- Keeps a 608 ball bearing in its rubber-cushioned seat at the motor end of a 60,000 rpm vacuum pump.
- Positions run outward from the bearing's rear face:
  - rubber ring, 18 mm inside, 2 mm cord, lying on the bearing's outer ring; it has to be squeezed to 1.5 mm
  - step in the pump base at 1.5 mm, where the 22.2 mm bearing seat opens into an M26 × 1 thread; the 2 mm next to the step are relieved
  - oil-soaked felt lying flat across the opening at 7 mm, which this part backs
- A conical nut on the shaft, 12 mm across at most, turns inside this part and is fitted after it. Oil travels along the nut to the bearing.
- The 30 N bearing preload pulls away from this part; it holds the rubber's squeeze and shocks.
- Oil, about 1 mbar, 80 °C in bake-out.
- 600 pieces a year.

The rubber ring needs a set squeeze, and a threaded ring that runs up against the base's step gives it without measuring: 0.5 of 2 mm, or 25%.

- It is 5.5 mm long, from the step to the felt, so its rear face ends level with the opening and supports the felt. The base's thread grips it over about 3 mm.
- The 14 mm bore lets the 12 mm conical nut pass through at assembly and leaves at least 1 mm all round it for running.
- The front face is flat from 14 to 24.8 mm, so the rubber ring, 18 to 22 mm across, lies wholly on it.
- Two blind holes, 2.5 mm across and 2.5 mm deep, take a pin spanner. Nothing then stands up into the felt. On a 19.4 mm circle they keep 1.45 mm of metal to the bore and to the edge chamfer.

Turned from 6061-T6 bar, threaded in the same holding, then drilled. Chamfers of 0.6 mm start the thread.

The model, in build123d:

```python
"""Bearing retainer. z = 0 is its rear face, at the felt, and z runs toward the bearing.

Names that end in _X are places along the pump's axis, rising the same way; the bearing's rear face is at BEARING_X.
"""

from math import cos, hypot, radians, sin
from build123d import *

HALF = 75
SQUEEZED = 1.5


def polar(r, angle):
    return r * cos(radians(angle)), r * sin(radians(angle))


def circle_of(r, count, start=0):
    return [polar(r, start + k * 360 / count) for k in range(count)]


BEARING_X = -36
RETAINER_X = BEARING_X - SQUEEZED
RETAINER_D = 26
RETAINER_BORE = 14
OIL_X = -43
SPANNER_D = 2.5
SPANNER_DEEP = 2.5
RETAINER_PINS = circle_of(9.7, 2)


def corners(outline):
    """An outline as (radius, z) points, with its chamfers cut."""
    points = []
    for k, (d, z, *size) in enumerate(outline):
        if not size:
            points.append((d / 2, z))
            continue
        for d1, z1, *_ in (outline[k - 1], outline[(k + 1) % len(outline)]):
            share = size[0] / hypot((d1 - d) / 2, z1 - z)
            points.append(((d + (d1 - d) * share) / 2, z + (z1 - z) * share))
    return points


def turned(outside, inside=None, grooves=()):
    """A body of revolution; grooves on its outside are (root diameter, from, to)."""
    inside = inside or [(0, outside[0][1]), (0, outside[-1][1])]
    with BuildPart() as body:
        with BuildSketch(Plane.XZ):
            Polygon(*corners(outside + inside[::-1]), align=None)
            for d, low, high in grooves:
                with Locations((d / 2, low)):
                    Rectangle(HALF, high - low, align=Align.MIN, mode=Mode.SUBTRACT)
        revolve(axis=Axis.Z)
    return body.part


def plain(d, length, *bevel):
    return [(d, 0, *bevel), (d, length, *bevel)]


def holes(plane, places, d, depth):
    """Cylinders that reach from a plane into the metal behind it."""
    with BuildPart() as pins:
        with BuildSketch(plane):
            with Locations(*places):
                Circle(d / 2)
        extrude(amount=-depth)
    return pins.part


with BuildPart() as retainer:
    add(turned(plain(RETAINER_D, RETAINER_X - OIL_X, 0.6), plain(RETAINER_BORE, RETAINER_X - OIL_X)))
    add(holes(Plane.XY.offset(SPANNER_DEEP), RETAINER_PINS, SPANNER_D, SPANNER_DEEP), mode=Mode.SUBTRACT)

result = retainer.part
```
